Cables lie loose on the steel floor of a machine where people walk, and need a removable cover. Side by side they are 22, 12 and 8 mm thick and lie within 50 mm of the run's centre line. The run is at least 1,800 mm straight, then a side leg of at least 900 mm. Each length of cover finds one pair of M6 threads in the floor at its middle, 74 mm to either side of the centre line. Measured from the corner, where the centre lines cross, the pairs lie 605 and 1,515 mm along the straight and 555 mm along the side leg. Sixteen loose lines, 4 to 10 mm thick, cross over the far length on the straight, and two of them cross over the side leg as well. A boot may put 1 kN on it. Carbon dust settles everywhere. The shop builds 30 machines a year and would like one pattern for the whole run.

Three equal lengths of 910 mm cover the run except its corner: two end to end on the straight, one on the side leg. They stop 605 - 455 = 150 mm and 555 - 455 = 100 mm short of the corner, where a boot can land on the bare cables or catch on them. The turn therefore needs a cover of a second pattern, which is asked of the floor's designer together with two M6 threads of its own: 4 mm sheet, 240 mm along the straight and 190 mm along the side leg, with its underside 53 mm above the floor. Its top laps 30 mm over both neighbours; its sides stand on the floor at the outside of the turn and end short of them. The machine must not be used without it. Each of the three lengths is 3 mm DC01, laser cut and bent four times into a hat section, so the cables stay where they lie and the cover drops over them.

Inside it is 116 mm wide and 50 mm high, which leaves 28 mm over the thickest cable for lines added later. With a 250 mm boot set along the top, bending is 1,000 x 116 / 8 = 14,500 N mm. In 2 mm sheet that falls on a section of 167 mm³, or about 87 MPa, below the 140 MPa at which DC01 may begin to yield. A boot set across the cover at its end bears on only some 100 mm of its length: 67 mm³ and about 217 MPa, so a 2 mm top could take a lasting dent. The sheet is 3 mm for that reason: it gives 150 mm³ and about 97 MPa.

Lips 26 mm wide rest on the floor and carry one 6.6 mm hole each. Two screws free the cover when a cable has to be changed; next to the turn, the corner's cover comes off first. Where lines cross over it, it is then slid out endways beneath them, on the straight once its neighbour is off. At 53 mm high, and 57 mm at the turn, it remains something to step over. The model below is one of the three equal lengths.

The part in FreeCAD (millimetres):

```python
"""Floor duct."""

import math

import FreeCAD as App
import Part
from FreeCAD import Vector

CLEAR = {2: 2.4, 3: 3.4, 4: 4.5, 5: 5.5, 6: 6.6, 8: 9, 10: 11, 12: 13.5, 16: 17.5}
DUCT = (122, 50)  # width outside, height inside
DUCT_T = 3  # 2 could dent under a boot set across the end
DUCT_L = 910
DUCT_LIP = 26


def drill(shape, places, d, depth):
    """Plain holes, down from each place."""
    return shape.cut([Part.makeCylinder(d / 2, depth, place - Vector(0, 0, depth)) for place in places])


def rounded(corners):
    """A closed face through the corners (point, radius); radius 0 stays sharp."""
    arcs, ends = [], []
    for i, (p, radius) in enumerate(corners):
        if not radius:
            arcs.append(None)
            ends.append((p, p))
            continue
        back = (corners[i - 1][0] - p).normalize()
        ahead = (corners[(i + 1) % len(corners)][0] - p).normalize()
        half_angle = back.getAngle(ahead) / 2
        reach = radius / math.tan(half_angle)
        first, last = p + back * reach, p + ahead * reach
        middle = p + (back + ahead).normalize() * (radius / math.sin(half_angle) - radius)
        arcs.append(Part.Arc(first, middle, last).toShape())
        ends.append((first, last))
    edges = []
    for i, arc in enumerate(arcs):
        edges.append(Part.LineSegment(ends[i - 1][1], ends[i][0]).toShape())
        if arc:
            edges.append(arc)
    return Part.Face(Part.Wire(edges))


def folded(points, t, x):
    """The section of a bent sheet: points (y, z) run along one skin, the metal lies to their left, bends have an inner radius of t."""
    spots = [Vector(x, y, z) for y, z in points]
    lefts = [Vector(1, 0, 0).cross((b - a).normalize()) for a, b in zip(spots, spots[1:])]
    turns = list(zip(lefts, lefts[1:]))
    offsets = [lefts[0], *((a + b) * (1 / (1 + a.dot(b))) for a, b in turns), lefts[-1]]
    inner = [p + n * t for p, n in zip(spots, offsets)]
    skin_radii = [2 * t if a.cross(b).x > 0 else t for a, b in turns]
    far_radii = [3 * t - radius for radius in skin_radii]
    skin = list(zip(spots, [0, *skin_radii, 0]))
    far = list(zip(inner, [0, *far_radii, 0]))
    return rounded(skin + far[::-1])


def bent(points, t, start, end):
    """A bent sheet of that section, from start to end along X."""
    return folded(points, t, start).extrude(Vector(end - start, 0, 0))


def duct_holes(z):
    return [Vector(0, side * (DUCT[0] + DUCT_LIP) / 2, z) for side in (1, -1)]


(half, high), lip = (DUCT[0] / 2, DUCT[1]), DUCT[0] / 2 + DUCT_LIP
duct = bent(
    [(-lip, 0), (DUCT_T - half, 0), (DUCT_T - half, high), (half - DUCT_T, high), (half - DUCT_T, 0), (lip, 0)],
    DUCT_T, -DUCT_L / 2, DUCT_L / 2,
)
duct = drill(duct, duct_holes(DUCT_T), CLEAR[6], DUCT_T)

result = duct
Part.show(result)
```
